A 60 W blue laser beam must stay enclosed between its focusing cell and the mirror block, with a shutter in between whose polished vane throws the beam aside when shut. With the beam as datum and the face toward the laser as zero, the 27.9 mm cell with its O-ring enters from that side, an actuator sits on the same face with its 8 mm shaft 40 mm to the side, its 16 mm wide vane swings up by 50° between 12 and 27.4 mm deep, and the mirror block's face is 32 mm away, with M4 threads at 23 mm to the other side and 6 mm up, and at 51 mm to the shaft's side and 46 mm up. The base plate is 20 mm below the beam; 50 a year.

The housing is light trap and beam dump in one, so it has to be opaque, black inside and able to soak up heat. I mill it from 6061-T6 and anodise it black. It weighs about 0.34 kg, so a beam stuck on the closed vane would warm it by only 12 K a minute.

The block is 89 × 75.5 × 32 mm. A 22 mm deep pocket opens toward the mirror block, whose face closes it. The pocket reaches 48 mm above the beam, and the raised vane reaches 41 mm. One corner is cut off at a slant, which leaves solid metal for the upper screw.

The 10 mm floor has a 28 mm bore with a chamfer that leads the O-ring in, and a 10 mm hole for the shaft. The underside stays 0.5 mm above the base plate, so only the mirror block locates the housing.

The model, in FreeCAD:

```python
"""Shutter housing. It closes the beam's way from the focus cell to the scanner, and is the beam dump. Its z is the beam."""

import FreeCAD as App
import Part
from FreeCAD import Vector

LEAD_IN = 0.6
BENCH_Z = 770
BENCH = 10
BENCH_TOP = BENCH_Z + BENCH
BEAM_Z = 800
MIRROR_Y = -100
MIRROR_GAP = 30
BEAM_Y = MIRROR_Y - MIRROR_GAP
SCANNER = (-32, 72, BEAM_Y - 34, MIRROR_Y + 32, BEAM_Z + 62)
SHUTTER_X = -64
SHUTTER_FLOOR = 10
SHUTTER_ARM = 40
CELL_D = 28

SHUTTER_HOLES = [(BEAM_Y - 23, BEAM_Z + 6), (MIRROR_Y + 21, BEAM_Z + 46)]


def rounds(d, z0, z1, places):
    """A cylinder from z0 to z1 along each place's axis."""
    return [Part.makeCylinder(d / 2, z1 - z0, Vector(x, y, z0)) for x, y in places]


def lead_in(d, places):
    return [Part.makeCone(d / 2 + LEAD_IN, d / 2, LEAD_IN, Vector(x, y, 0)) for x, y in places]


def prism(points, radius, z, height):
    """An upright block through (x, y) points, with its upright edges rounded."""
    corners = [Vector(x, y, z) for x, y in points]
    block = Part.Face(Part.makePolygon(corners + corners[:1])).extrude(Vector(0, 0, height))
    upright = [e for e in block.Edges if e.BoundBox.ZLength > height / 2]
    return block.makeFillet(radius, upright)


def oblong(x0, x1, y0, y1, radius, z, height):
    return prism([(x0, y0), (x1, y0), (x1, y1), (x0, y1)], radius, z, height)


length = SCANNER[0] - SHUTTER_X
housing = oblong(-30, SHUTTER_ARM + 19, BENCH_TOP + 0.5 - BEAM_Z, 56, 4, 0, length)
housing = housing.cut(prism([(-16, -15), (SHUTTER_ARM + 12, -15), (SHUTTER_ARM + 12, 12), (22, 48), (-16, 48)], 7, SHUTTER_FLOOR, length))
housing = housing.cut(rounds(CELL_D, 0, SHUTTER_FLOOR, [(0, 0)]))
housing = housing.cut(lead_in(CELL_D, [(0, 0)]))
housing = housing.cut(rounds(10, 0, SHUTTER_FLOOR, [(SHUTTER_ARM, 0)]))
housing = housing.cut(rounds(4.5, 0, length, [(y - BEAM_Y, z - BEAM_Z) for y, z in SHUTTER_HOLES]))

result = housing.removeSplitter()
Part.show(result)
```
